Ten a year: the left-hand door of a control cabinet under a food machine. It keeps splashes and fingers out.

The opening is 720 wide and 468 high; take its centre as datum, seen from outside, with the door's face flush with the frame. Hinges are on the left. Their leaves lie on the face and have M5 threads at x -341.5, y ±136 and ±216. Two quarter-turn locks with 22 mm bodies go at x 318, y ±192. They pull on a fixed strip whose front face is 20.5 mm behind the door's face.

On that strip lies a foam gasket, 6 mm thick and 10 wide, right round the opening and half a millimetre inside it. The shut door should squeeze it by about a third. Polymer hinges, so keep the weight down. They also insulate the door, and the cabinet holds 230 V: an earth strap from the floor ends on an M6 stud, 12 long, welded to the door's back at x -280, y -100.

The gasket decides the shape. Its free surface is 14.5 mm behind the door's face, and to squeeze it by 2 mm something must reach back 16.5 mm all the way round. Flanges folded on all four edges do that, and they stiffen the sheet as well, so 1.5 mm 304 is enough and the door weighs only about 4 kg.

It is laser cut and folded. The four corners are welded shut and ground, otherwise water would get past the gasket there.

The face is 714 × 462 mm, a gap of 3 mm on each side, so the polymer hinges may sag a little before it rubs. The flange edge then lands on the gasket 2.5 mm in from its outer side.

It has six holes: four of 5.5 mm for the hinges' screws, and two of 22.3 mm for the locks, with 39 mm from their centres to the door's edge. The earth stud needs no hole. It is a separate piece, welded on inside after folding, and isn't in the model; without it and its strap the door must not go into service.

The model, in CadQuery:

```python
"""Side door."""

import cadquery as cq

DEPTH = 860
TUBE = 70
SPAN_Y = DEPTH - 2 * TUBE
SKIN = 1.5  # sheet thickness
BOTTOM_Z, DECK_RAIL_Z = 140, 678  # undersides of the rings of rails
FLOOR_Z = BOTTOM_Z + TUBE
BASE_H = DECK_RAIL_Z - FLOOR_Z
GAP = 3
DOOR_DEEP = 16.5
HINGE_HOLES = (17, 40)
BASE_HINGES = 176  # above and below the door's middle
BASE_LATCHES, LATCH_IN = 192, 42
LATCH_HOLE = 22.3
BOTH = (-1, 1)
CLEAR = {5: 5.5}


def folded(plane, across, deep, length):
    """A sheet folded down along both sides, with inside radius SKIN at the bends."""
    side, r = across / 2, 2 * SKIN
    return (
        cq.Workplane(plane)
        .moveTo(-side, -deep)
        .lineTo(-side, -r)
        .tangentArcPoint((r, r))
        .lineTo(side - r, 0)
        .tangentArcPoint((r, -r))
        .lineTo(side, -deep)
        .lineTo(side - SKIN, -deep)
        .lineTo(side - SKIN, -r)
        .tangentArcPoint((-SKIN, SKIN))
        .lineTo(r - side, -SKIN)
        .tangentArcPoint((-SKIN, -SKIN))
        .lineTo(SKIN - side, -deep)
        .close()
        .extrude(length / 2, both=True)
    )


w = SPAN_Y - 2 * GAP
h = BASE_H - 2 * GAP
deep = DOOR_DEEP

screws = [(GAP / 2 - SPAN_Y / 2 + HINGE_HOLES[0], k * BASE_HINGES + s * HINGE_HOLES[1]) for k in BOTH for s in BOTH]
latches = [(SPAN_Y / 2 - LATCH_IN, s * BASE_LATCHES) for s in BOTH]

corner = 2 * SKIN + 0.5  # the corners are welded shut and ground after folding, but drawn open
result = (
    folded("XZ", w, deep, h - 2 * corner)
    .union(folded("YZ", h, deep, w - 2 * corner))
    .faces(">Z")
    .workplane(origin=(0, 0, 0))
    .pushPoints(screws)
    .hole(CLEAR[5])
    .pushPoints(latches)
    .hole(LATCH_HOLE)
)
```
